- Adjusts the pivot of a rear trailing arm, so that toe and camber can be set after welding.
- Each arm hangs on one M12 bolt through two welded lugs, whose middles are 221 mm apart. One of these parts sits in each lug, on the outside.
- The lug is 6.35 mm steel plate with a 21 mm hole; take the hole's centre as datum.
- Inside the lug, a washer 30 mm in diameter with a 13 mm bore must be clamped against the plate.
- The bolt head or nut, 18 mm wide, bears on the outer face.
- Needed range: at least 1° each way, set with an ordinary spanner and held by the tightened bolt.
- Load on one lug: 3.7 kN in a pothole.
- Wet and salty surroundings; 800 a year.

To tilt the bolt by 1° over 221 mm, its two ends must move 3.9 mm apart, or about 1.9 mm each. I give the hole a throw of 2.5 mm. Turned against each other, two eccentrics then reach 5 / 221, or 1.3° each way.

The part is turned from 30 mm hexagon bar, so the spanner flats come with the stock. The 12.3 mm hole is drilled off centre in a jig. S355 is ample, and zinc plating protects it.

The spigot is 20.8 mm in diameter, to turn in the 21 mm hole. It is 6 mm long, shorter than the lug is thick, so the bolt clamps the plate and not the spigot. The wall beside the hole is only 1.75 mm at its thinnest, but it is backed by the lug. Bearing pressure is 3,700 / (20.8 x 6) = 30 MPa.

The 6 mm hexagon supports the whole bolt head, even off centre.

CAD program (build123d, mm):

```python
"""Eccentric."""

from build123d import *

LEFT = (1, 0, 0)
UP = (0, 0, 1)
ECCENTRIC_D = 21
ECCENTRIC_THROW = 2.5
ECCENTRIC_FLATS = 30
ECCENTRIC_T = 6
PIVOT_HOLE = 12.3


def at(x, y, z, way=UP, across=None):
    """A place whose z runs along way and whose x runs along across."""
    return Location(Plane((x, y, z), x_dir=across or (LEFT if abs(Vector(way).X) < 1e-6 else Vector(UP).cross(Vector(way))), z_dir=way))


def outline(plane, corners):
    """A sketch through corners (u, v), or (u, v, radius) where they are rounded."""
    with BuildSketch(plane) as sketch:
        Polygon(*[c[:2] for c in corners], align=None)
        for u, v, radius in (c for c in corners if len(c) == 3):
            fillet(sketch.vertices().sort_by_distance((u, v, 0))[0], radius)
    return sketch.sketch


def turned(corners, mode=Mode.ADD):
    """A profile (radius, z), revolved about z."""
    return revolve(outline(Plane.XZ, corners), Axis.Z, mode=mode)


def rod(d, starts, way, length, mode=Mode.ADD):
    with Locations(*[at(*p, way) for p in (starts if isinstance(starts, list) else [starts])]):
        Cylinder(d / 2, length, align=(Align.CENTER, Align.CENTER, Align.MIN), mode=mode)


def bore(d, starts, way, length):
    rod(d, starts, way, length, Mode.SUBTRACT)


def pierce(d, spots):
    """Through holes along z."""
    bore(d, [(x, y, -300) for x, y in spots], UP, 600)


def hexagon(flats, z0, z1, mode=Mode.ADD):
    with BuildSketch(Plane.XY.offset(z0)) as sketch:
        RegularPolygon(flats / 2, 6, major_radius=False)
    extrude(sketch.sketch, z1 - z0, mode=mode)


r = ECCENTRIC_D / 2 - 0.1
with BuildPart() as eccentric:
    hexagon(ECCENTRIC_FLATS, 0, ECCENTRIC_T)
    turned([(0, -ECCENTRIC_T), (r - 0.5, -ECCENTRIC_T), (r, 0.5 - ECCENTRIC_T), (r, 0), (0, 0)])
    pierce(PIVOT_HOLE, [(ECCENTRIC_THROW, 0)])

result = eccentric.part
```
